The links that guide the lifting frame of a pallet truck have six joints. At each, a link swings 32° on a pin that sticks out of one side of a 12 mm steel plate. The plate has a reamed 14 mm hole. Measured from the plate's face, the link lies between 2.5 and 14.5 mm; its dry bronze bush has a 20 mm bore, and the bush's flange reaches back to 1 mm from the plate. The pin must also keep the link from sliding off. Another plate's edge passes 25 mm out, so nothing may reach that far. The far side of the plate is free for 25 mm. Each pin carries up to 7.5 kN across its axis, over a million lifts. That makes 1,800 pins a year.

The pin can be held at one end only, so its joint to the plate decides the design. A 14 mm spigot locates it, and an M12 nut on the far side draws a shoulder onto the plate. The link's 7.5 kN at 7.5 mm makes 56 N m, and 64 once the link has slid 1 mm out to the head. At 40 N m the nut pulls with about 17 kN, which keeps the shoulder's whole face closed only up to about 60 N m. So the nut must be tightened to 60 N m: it then pulls with 25 kN, which is 360 MPa in the pin's thinnest section, and the face stays closed up to about 90 N m.

The spigot is 10 long in the 12 mm plate, so the shoulder seats and not the spigot's end. A 9.4 mm neck lets the thread run out.

The journal is 19.96 mm and bears 38 MPa in the bush. Its 15.5 mm length leaves the link 2 mm of side play. A 6 mm hexagon head, 27 across flats, retains the link, takes the spanner and ends at 21.5. Turning from quenched and tempered 42CrMo4 hexagon bar gives the head for nothing.

CAD program (FreeCAD, mm):

```python
"""Pivot pin. z = 0 is the plate's face; the link and the head lie on the -z side, the plate and the nut on the +z side."""

import math
import FreeCAD as App
import Part
from FreeCAD import Vector

SPIGOT_D = 14
PLAY = 0.04  # comes off a pin that runs in a bush


def turn(profile):
    points = [Vector(x, 0, z) for x, z in profile]
    section = Part.Face(Part.makePolygon(points + points[:1]))
    return section.revolve(Vector(0, 0, 0), Vector(0, 0, 1), 360)


PIVOT_HEAD, PIVOT_THREAD = (27, -21.5, -15.5), (14, 32)  # its nut draws the shoulder onto the plate with 60 N m

(flats, top, under), spigot = PIVOT_HEAD, (SPIGOT_D - PLAY) / 2
pin = turn([(0, under), (10 - PLAY / 2, under), (10 - PLAY / 2, -0.3), (9.7, 0), (spigot, 0), (spigot, 9.5), (spigot - 0.5, 10), (4.7, 10),
            (4.7, PIVOT_THREAD[0]), (6, PIVOT_THREAD[0]), (6, PIVOT_THREAD[1] - 1.2), (4.8, PIVOT_THREAD[1]), (0, PIVOT_THREAD[1])])

corner = flats / 2 / math.cos(math.radians(30))
corners = [Vector(corner * math.cos(math.radians(60 * k)), corner * math.sin(math.radians(60 * k)), top) for k in range(6)]
head = Part.Face(Part.makePolygon(corners + corners[:1])).extrude(Vector(0, 0, under - top))

result = pin.fuse(head).removeSplitter()
Part.show(result)
```
